- Datum: the aircraft's centre axis, z up from the ground, tail +y; mm.
- Job: belly and feet of a 15 g toy quadcopter. It carries the cell and closes the canopy from below.
- Canopy: seam at z 8.5; sides hollowed to radius 17, 10 from centre; collars 8.6 across. Tail notch 7.3 wide, up to z 11.3; its middle 4.3 stays open for the switch's knob and the charging socket. It must not close the wrong way round.
- Motors: four 6.0 cans on a 32 square, bottoms at z 1.7. Two 0.45 leads rise from each on the side toward the centre.
- Cell: 15 x 17 x 7, its corners rounded 1 and its edges 0.8, under a board whose underside is at z 9.8; the cell needs 1.4 above it.
- LEDs: under the board, 16.3 out on the diagonals, visible from below.
- Screws: 1.2 x 6, heads 2.3, 13.5 out on the diagonals; tips at z 13, biting 2.4 into the canopy.
- Later guards plug in outside each motor, in slots at least 2.8 wide.
- Stows in a 43.5 square bay, two sides of which come in to 12.9 from the centre between the arms. Falls: 2 m.
- 200,000 a year.

ABS, injection moulded with 1 mm walls, takes the belly, cups, feet and guard slots in one piece. The belly's floor is at z 1.4 inside, so the 7 mm cell ends at 8.4 and keeps its 1.4 mm.

Each cup ends in three claws with narrow feet. The fourth side, toward the centre, is left open for the leads, which rise in a duct about 1.6 mm wide. The feet's ledges lie at z 1.5, 0.2 mm below the can, so a long motor can't hold the seam open.

Screw heads seat at z 7. Posts beside each screw rise to z 9.8 and carry the board.

Two tail lugs, 2.6 mm high, fit the canopy's notch. Closed the wrong way round, they hold the shells apart at that end by more than the screws' 2.4 mm bite.

Outside each cup a bridge spans a slot about 2.9 mm wide for the guard. Openings of about 1.2 mm let the LEDs show.

The model, in build123d:

```python
"""Lower shell."""

import functools
import math
from build123d import *

SPACING = 32  # motor to motor
POD_R = SPACING / math.sqrt(2)
SEAM = 8.5  # canopy on lower shell
SKIN = 1
DRAFT = 1.5
WAIST, FLANK_R = 10, 17  # half width between the arms, and radius of the hollow sides
POD_D = 8.6
CUP_D = 8.1
BAND_Z, BAND_EDGE = 6.9, 0.8
FOOT_W, FOOT_H, FOOT_IN, SOLE_R, CLAW_W, CLAW_TOP = 1.9, 1.7, 2.2, 3.5, 3.9, 3.7
BRACKET_W, BRACKET_GAP, BRACKET_IN, BRACKET_R, BRACKET_Z, BRIDGE_Z, BRIDGE_TOP = 5.2, 2.9, 4.65, 5.7, 5.2, 8.1, 9.2  # the socket for a guard
DUCT_W, DUCT_R, DUCT_Z = 1.6, 4.1, 4.4  # way of the motor leads up the cup
BELLY = [(0.4, 7.3, 8.3, 5.9, 6.9, 1.5, 1, 0.25), (0.95, 8.3, 9.3, 6.4, 7.4, 1.95, 0.7, 0.7), (2, 8.75, 9.75, 6.55, 7.55, 2.25, 0.4, 1), (3.8, 8.9, 9.8, 7.3, 8.1, 2.3, 0.8, 1),
         (5.5, 9.1, 9.83, 9.1, 9.5, 2.3, 1, 1), (6.6, 9.3, 9.85, 11.1, 11.3, 2.05, 1, 1), (7.5, 9.5, 9.87, 12.7, 12.7, 1.85, 1, 1)]
VENT_Y, VENT_L, VENT_TOP = 2, 2.6, 3.6  # two vents low in each side of the belly
SCREW_R = 13.5
SCREW_SEAT = 7
SCREW_HOLE = 1.4
SCREW_WELL = 2.5
WELL_Z = 6
POST_W = 1.8
LAMP_HOLE_R = 16.6
LAMP_HOLE = 1.2
KEY_X, KEY_W, KEY_H = 2.9, 1.1, 2.6
MOTOR_D = 6
MOTOR_Z = FOOT_H
MOTOR_PLAY = 0.2  # above the cup's seat, so that a long motor doesn't hold the shells apart
BOARD_Z = 9.8
CELL_W = 15
CELL_Z = BELLY[0][0] + SKIN
ABOVE = (Align.CENTER, Align.CENTER, Align.MIN)


def lean(height, angle=DRAFT):
    return height * math.tan(math.radians(angle))


def turned(points, rounds=()):
    """A solid of revolution about z through (radius, z) points; rounds: (index of a point, radius)."""
    with BuildPart() as solid:
        with BuildSketch(Plane.XZ) as half:
            with BuildLine():
                Polyline(*points, close=True)
            make_face()
            for index, radius in rounds:
                fillet(half.vertices().sort_by_distance(points[index])[0], radius)
        revolve(axis=Axis.Z)
    return solid.part


def peg(d, z0, z1, angle=DRAFT):
    """A round boss or core pin, d across at z0 and slimmer toward z1."""
    return turned([(0, z0), (d / 2, z0), (d / 2 - lean(abs(z1 - z0), angle), z1), (0, z1)])


def pad(w, l, z0, z1, r=0, at=(0, 0), angle=DRAFT):
    """A block or pocket, w by l at z0 and smaller toward z1."""
    less = lean(abs(z1 - z0), angle)
    with BuildPart() as solid:
        for z, inset in ((z0, 0), (z1, less)):
            with BuildSketch(Plane.XY.offset(z)), Locations(at):
                if r:
                    RectangleRounded(w - 2 * inset, l - 2 * inset, r - inset)
                else:
                    Rectangle(w - 2 * inset, l - 2 * inset)
        loft(ruled=True)
    return solid.part


def both(points):
    """Points of the right half, and their mirror images."""
    return [(way * x, y) for way in (1, -1) for x, y in points]


def on_arms(radius):
    return PolarLocations(radius, 4, start_angle=45)


def belly_section(z, wx, wy, cx, cy, r):
    """Four round corners, joined by hollow arcs through (wx, 0) and (0, wy)."""
    corner = Vector(cx, cy)
    rx, ry = (((w - c) ** 2 + d * d - r * r) / (2 * (r + c - w)) for w, c, d in ((wx, cx, cy), (wy, cy, cx)))
    a, b = (corner + (centre - corner).normalized() * r for centre in (Vector(wx + rx, 0), Vector(0, wy + ry)))
    tip = corner + ((a + b) / 2 - corner).normalized() * r
    with BuildSketch(Plane.XY.offset(z)) as section:
        with BuildLine():
            for s in (1, -1):
                ThreePointArc((s * a.X, -a.Y), (s * wx, 0), (s * a.X, a.Y))
                ThreePointArc((-b.X, s * b.Y), (0, s * wy), (b.X, s * b.Y))
                for t in (1, -1):
                    ThreePointArc(*[(s * p.X, t * p.Y) for p in (a, tip, b)])
        make_face()
    return section.sketch


@functools.cache
def hull(inset=0.0):
    """The lower shell's body without its cups; with an inset, the room inside it."""
    floor, top, side = BAND_Z + inset, SEAM + bool(inset), FLANK_R + inset
    with BuildPart() as body:
        with Locations((0, 0, floor)):
            Cylinder(POD_R - 2 + inset / 2, top - floor, align=ABOVE)
        with PolarLocations(WAIST + FLANK_R, 4):
            add(turned([(0, floor), (side + lean(SEAM - floor, 3), floor), (side - lean(top - SEAM, 3), top), (0, top)]), mode=Mode.SUBTRACT)
        fillet([e for e in body.edges().group_by(Axis.Z)[0] if e.length > WAIST], max(BAND_EDGE - inset, 0.3))
        loft([belly_section(z + up * inset, wx - inward * inset, wy - inward * inset, cx, cy, r - inward * inset) for z, wx, wy, cx, cy, r, up, inward in BELLY])
    return body.part


@functools.cache
def cup_room():
    """The motor's seat in a cup, and the duct for its leads on the side of the arm."""
    bore, seat = MOTOR_D / 2 + 0.05, MOTOR_Z - MOTOR_PLAY
    with BuildPart() as room:
        add(turned([(0, seat), (bore - 0.02, seat), (bore + 0.05, SEAM - 0.3), (bore + 0.27, SEAM), (bore + 0.27, SEAM + 1), (0, SEAM + 1)]))
        add(pad(DUCT_R + 0.2, DUCT_W + 0.2, SEAM + 1, DUCT_Z, at=(-DUCT_R / 2, 0), angle=1))
    return room.part


def vents():
    return [pad(2.5, VENT_L, 0, VENT_TOP, r=0.5, at=(x, y)) for x, y in both([(CELL_W / 2 + 1.1, VENT_Y), (CELL_W / 2 + 1.1, -VENT_Y)])]


r, cup = POD_D / 2, CUP_D / 2
side = lambda z: (cup - lean(BAND_Z - z, 0.7), z)
with BuildPart() as bracket:
    add(turned([(0, BRACKET_Z), (BRACKET_R - 0.3, BRACKET_Z), (BRACKET_R, SEAM), (BRACKET_R - 0.02, BRIDGE_TOP), (BRACKET_IN, BRIDGE_TOP), (BRACKET_IN - 0.02, SEAM), (0, SEAM)], [(1, 0.7)]))
    add(pad(POD_D, BRACKET_W, BRIDGE_TOP, BRACKET_Z, at=(r + 1, 0), angle=0.7), mode=Mode.INTERSECT)
with BuildPart() as slot:
    add(turned([side(BRACKET_Z), (POD_D, BRACKET_Z), (POD_D, BRIDGE_Z), (BRACKET_IN - 0.02, BRIDGE_Z), (BRACKET_IN - 0.02, SEAM), side(SEAM)]))
    add(pad(POD_D, BRACKET_GAP + 0.1, BRACKET_Z, SEAM, at=(r + 1, 0), angle=0.7), mode=Mode.INTERSECT)
with BuildPart() as claws:
    with Locations(*[Rot(0, 0, turn) for turn in (0, 90, -90)]):
        add([pad(r, CLAW_W, CLAW_TOP, FOOT_H, at=(r / 2 + 1, 0), angle=6), pad(r, FOOT_W, FOOT_H, 0, at=(FOOT_IN + r / 2, 0), angle=4)])
    with Locations((0, 0, CLAW_TOP)):
        Cylinder(POD_D, SEAM, align=ABOVE)
with BuildPart() as pod:
    add(turned([(0, 0), (SOLE_R, 0), side(FOOT_H), side(BAND_Z), (r - lean(SEAM - BAND_Z), BAND_Z), (r, SEAM), (0, SEAM)], [(1, 0.3), (4, 0.15)]))
    add(claws.part, mode=Mode.INTERSECT)
    add(pad(DUCT_R, DUCT_W + 2.3 * SKIN, BAND_Z + 0.5, DUCT_Z, r=1, at=(-DUCT_R / 2 - 1.1 * SKIN, 0), angle=1))
    add(bracket.part)
    add(slot.part, mode=Mode.SUBTRACT)
with BuildPart() as bosses:
    with on_arms(SCREW_R):
        add(pad(SCREW_WELL + 2.1 * SKIN, 3 * SCREW_WELL, CELL_Z, SEAM, angle=0.7))
    add(hull(SKIN / 2), mode=Mode.INTERSECT)
    with on_arms(SCREW_R):
        add(peg(SCREW_WELL + 2 * SKIN, SEAM - 1, WELL_Z, 0.7))
        with GridLocations(SCREW_HOLE + 1.2 * SKIN, 0, 2, 1):
            add(pad(1.1 * SKIN, POST_W, SEAM, BOARD_Z, angle=1))  # the board rests on these
with BuildPart() as shell:
    add(hull())
    with on_arms(POD_R):
        add(pod.part)
    add(hull(SKIN), mode=Mode.SUBTRACT)
    add(bosses.part)
    with on_arms(POD_R):
        add([cup_room(), pad(DUCT_R, DUCT_W, FOOT_H, DUCT_Z, at=(-DUCT_R / 2, 0), angle=1)], mode=Mode.SUBTRACT)
    with on_arms(SCREW_R):
        add([peg(SCREW_WELL + 0.15, 0, SCREW_SEAT, 0.6), peg(SCREW_HOLE, SEAM, SCREW_SEAT, 0)], mode=Mode.SUBTRACT)
    with on_arms(LAMP_HOLE_R):
        add(peg(LAMP_HOLE + 0.1, DUCT_Z, SEAM), mode=Mode.SUBTRACT)
    add(vents(), mode=Mode.SUBTRACT)
    with BuildPart(mode=Mode.PRIVATE) as key:
        add(pad(KEY_W, 2 * SKIN, SEAM, SEAM + KEY_H, at=(KEY_X, WAIST - 0.25), angle=1))
        chamfer(key.edges().group_by(Axis.Z)[-1].sort_by(Axis.X)[-1], 0.3)
        with Locations((0, WAIST + FLANK_R)):
            add(turned([(FLANK_R + 0.02, SEAM), (FLANK_R + SKIN - 0.02, SEAM), (FLANK_R + SKIN - 0.06, SEAM + KEY_H), (FLANK_R + 0.06, SEAM + KEY_H)]), mode=Mode.INTERSECT)
    add([key.part, mirror(key.part, Plane.YZ, mode=Mode.PRIVATE)])

result = shell.part
```
